Exchangeable knives sit at five places along the rim of a mixing auger's spiral flight. Each needs a seat.

The flight is steel, 10 mm thick, with a pitch of 340 mm; its rim radius at the five places runs from 531 mm down to 346 mm. Use a point on the rim as datum: x outward, y along the rim. The knife lies flat on the seat and is held by two M12 bolts at x = 30, y = ±35, with nuts that must be reachable from below. Nothing of the seat may reach the cutting edge, whose notches come in to x = 50.

If one knife jams, the drive's peak torque of 1,600 N m puts about 2.85 kN on its tip along the rim, 215 mm outside the rim. Wet, acid, abrasive feed with the odd stone. 1,500 a year.

The flight is twisted and a knife needs a flat seat, so a flat plate goes between them, laid on the rim and welded. Then one laser-cut blank serves all five radii.

It is 10 mm S355, the flight's own thickness, which suits the weld. It runs 36 mm inward over the flight and 48 mm outward, so it ends 2 mm short of the knife's notches. Both 13.5 mm holes lie outside the rim, where a spanner reaches the nuts from below, with 18 mm from hole centre to edge.

The 110 mm length takes the jam load on edge. At the line of the holes the moment is 2,850 × 185 = 527 N m, and the section there has about 14,000 mm³, so the stress is 38 MPa. Wear and stones, not this load, will decide the plate's life. Its 6 mm corners are painted with the auger after welding.

CAD program (OpenSCAD, mm):

```openscad
// Knife holder.

$fn = 96;

eps = 0.01;

clear_12 = 13.5;  // clearance hole for M12, ISO 273 medium

holder_plate_t = 10;
knife_bolts = [[30, -35], [30, 35]];
outline = [[-36, -55], [48, 55]];  // opposite corners
corner = 6;

module blank() {
    translate(outline[0] + [corner, corner])
        offset(r = corner)
            square(outline[1] - outline[0] - 2 * [corner, corner]);
}

difference() {
    linear_extrude(height = holder_plate_t)
        blank();

    for (p = knife_bolts)
        translate([p[0], p[1], -eps])
            cylinder(d = clear_12, h = holder_plate_t + 2 * eps);
}
```
